Copper and steel pipes of 10 mm outside diameter and 8 mm bore have to join two welded steel vessels, an oil separator and a compressor's capsule. One design of connection must serve four places.

- Two places are on the separator's cylindrical wall, 110 mm outside. One is on its top's crown, of 110 mm outside radius, and one on the capsule's crown, of 140 mm. Both vessels' walls are 4 mm thick, with a 16 mm hole at each place.
- A pipe arrives from outside at all four. At one of them a second pipe continues inside the vessel, on the same axis.
- Each pipe is brazed in over 10 mm of its length, and needs a definite stop.
- The pipes' bore must not be narrowed.
- Pressure: 26 bar at most. It must stay tight to helium.
- Quantity: 1200 a year, four to each machine.

Four places share one part, so it gets a socket at both ends, and the inner one stays empty where no pipe continues. It is turned from S235, which welds to the vessels and takes silver braze.

A 15.8 mm spigot centres it in the 16 mm hole and reaches 6 mm in, through the 4 mm wall. A 20 mm collar rests on the outside and gives the weld an edge to run round. On the curved wall the flat collar stands off by up to 0.9 mm at its sides, which the weld fills.

Both sockets are 10.1 mm in bore and 10 mm deep. Between them 2 mm remains with an 8 mm hole, which stops both pipes and equals their bore. That makes 22 mm in all, so the collar stands 16 mm out of the wall.

At 26 bar the gas pushes a pipe out with 208 N (2.6 × 80 mm²). Over 314 mm² of braze that is 0.7 MPa.

The model, in FreeCAD:

```python
"""Supply boss."""

import FreeCAD as App
import Part
from FreeCAD import Vector

UP, DOWN = Vector(0, 0, 1), Vector(0, 0, -1)
LEAD_IN = 0.5  # chamfer at the sockets' mouths and the spigot's end
HIGH_TUBE = (10, 1, 25, 10)  # outside, wall, bend radius, socket depth
BRAZE_PLAY = 0.1
BOSS_OUT, BOSS_IN = 16, 6  # a boss stands so far out of and into its wall
GAS_BOSS = (20, 16)
WELD_PLAY = 0.2


def lead_in(d, point, way):
    return Part.makeCone(d / 2 + LEAD_IN, d / 2, LEAD_IN, point, way)


def socket(tube, point, way):
    d = tube[0] + BRAZE_PLAY
    bore = Part.makeCylinder(d / 2, tube[3], point, way)
    return bore.fuse(lead_in(d, point, way))


def turned(*corners):
    """A section given as diameter, height, revolved about z."""
    points = [Vector(d / 2, 0, z) for d, z in corners]
    section = Part.Face(Part.makePolygon(points + points[:1]))
    return section.revolve(Vector(0, 0, 0), UP, 360)


def clear_way(tube):
    """The drilling behind a tube's socket."""
    return tube[0] - 2


def boss_outside(size, inward=BOSS_IN):
    collar, spigot = size[0], size[1] - WELD_PLAY
    return [(spigot - LEAD_IN, -inward), (spigot, LEAD_IN - inward), (spigot, 0), (collar, 0), (collar, BOSS_OUT - 1), (collar - 2, BOSS_OUT)]


size = GAS_BOSS
tube = HIGH_TUBE

piece = turned((clear_way(tube), -BOSS_IN), *boss_outside(size), (clear_way(tube), BOSS_OUT))
piece = piece.cut(socket(tube, Vector(0, 0, BOSS_OUT), DOWN))
piece = piece.cut(socket(tube, Vector(0, 0, -BOSS_IN), UP))

result = piece.removeSplitter()
Part.show(result)
```
